- Intermediate gear of a toy gearbox: takes the motor's drive and passes it on, 2.8 to 1 at each mesh.
- Turns freely on a fixed steel pin of 2 mm.
- Datum: the inner of the two walls it runs between; the outer wall is at 5.6 mm.
- Driven by a 10-tooth pinion, module 0.5, 20 degrees, shift +0.35, 9.5 mm away, with teeth from 1.6 to 6.6 mm.
- Drives a 28-tooth gear of the same module, shift -0.35, 9.5 mm away on the other side, with teeth from 0.2 to 3.0 mm.
- Motor: 13,000 rpm, 0.0037 N m at stall, both directions.
- Greased once for life. 400,000 needed a year.

Both ratios in one piece make a compound gear: 28 teeth driven, 10 teeth driving. I mould it in acetal, which runs on the steel pin without a bush. The bore is 2.12 mm.

The gear is 5.2 mm long, so it has 0.2 mm of play at each wall. The small teeth run 3 mm from the inner end and cover the next gear. The large teeth take the remaining 2.2 mm. At stall the small teeth carry 0.0037 x 2.8 / 0.0025 = 4.1 N. Over 2.8 mm of contact, with a form factor of 0.25, that is about 12 MPa.

Shifts of -0.35 on the large teeth and +0.35 on the small ones match the mating gears and keep both centre distances at 9.5 mm. A ring 0.8 mm deep is cored into the large gear's face. It thins the web to 1.4 mm and gives the gate a sunk place, where its stub cannot rub on the wall.

The model, in CadQuery:

```python
"""First gear. z runs along the pin towards the outer wall; the inner wall, from which the brief measures, is at z = 28.8."""

import math
import cadquery as cq

RUN = 0.12  # across a steel shaft in a moulded bore
LEAD_IN = 0.3
PIN_D = 2
MODULE = 0.5
PRESSURE_ANGLE = 20
BACKLASH = 0.06
STAGES = [(10, 28), (10, 28), (10, 31)]  # teeth of pinion and wheel, from the motor on
SHIFT = 0.35  # of each pinion's profile; its wheel has as much less
ADDENDUM = 1.1  # in modules: long teeth keep a contact ratio of 1.2 with all the play taken up
DEDENDUM = 1.35
PINION_ADDENDUM = 1.2
BULKHEAD_Y = 28.8
STEP_Y = 32  # where the first stage begins
OUTER_Y = 34.4  # outer wall of the gear room
END_PLAY = 0.2
WEB_DEPTH = 0.8  # of the first gear's cored web
GEAR_BORE = PIN_D + RUN


def polar(radius, degrees):
    return radius * math.cos(math.radians(degrees)), radius * math.sin(math.radians(degrees))


def gear(teeth, shift, z0, z1, half_step=False):
    """Involute teeth with one on +x, or a gap there."""
    pitch, pressure = MODULE * teeth / 2, math.radians(PRESSURE_ANGLE)
    base, root, tip = pitch * math.cos(pressure), pitch - MODULE * (DEDENDUM - shift), pitch + MODULE * min(ADDENDUM + shift, PINION_ADDENDUM)
    thick = (MODULE * (math.pi / 2 + 2 * shift * math.tan(pressure)) - BACKLASH) / (2 * pitch) + math.tan(pressure) - pressure
    start = max(base, root + 0.05)
    flank = [(r, math.degrees(thick - math.tan(a := math.acos(base / r)) + a)) for r in (start, start + 0.4 * (tip - start), tip)]
    half = flank[0][1]
    outline = cq.Workplane("XY", origin=(0, 0, z0)).moveTo(*polar(root, 180 * half_step / teeth - half))
    for k in range(teeth):
        at = 360 * (k + half_step / 2) / teeth
        rise, fall = [polar(r, at - a) for r, a in flank], [polar(r, at + a) for r, a in flank[::-1]]
        heel, onward = polar(root, at + half), polar(root, at + 360 / teeth - half)
        outline = (
            outline.lineTo(*rise[0])
            .threePointArc(rise[1], rise[2])
            .lineTo(*fall[0])
            .threePointArc(fall[1], fall[2])
            .lineTo(*heel)
            .lineTo(*onward)
        )
    return outline.close().extrude(z1 - z0)


GEAR_END = OUTER_Y - END_PLAY
MID_GEAR = BULKHEAD_Y + END_PLAY

# cored web
web = (
    cq.Workplane("XZ")
    .polyline([(2.4, GEAR_END), (5.2, GEAR_END), (5, GEAR_END - WEB_DEPTH), (2.6, GEAR_END - WEB_DEPTH)])
    .close()
    .revolve(360, (0, 0, 0), (0, 1, 0))
)

wheel = (
    gear(STAGES[0][1], -SHIFT, STEP_Y, GEAR_END)
    .union(gear(STAGES[1][0], SHIFT, MID_GEAR, STEP_Y, True))
    .cut(web)
    .faces(">Z")
    .workplane(origin=(0, 0, GEAR_END))
    .cskHole(GEAR_BORE, GEAR_BORE + 2 * LEAD_IN, 90)
)

result = wheel
```
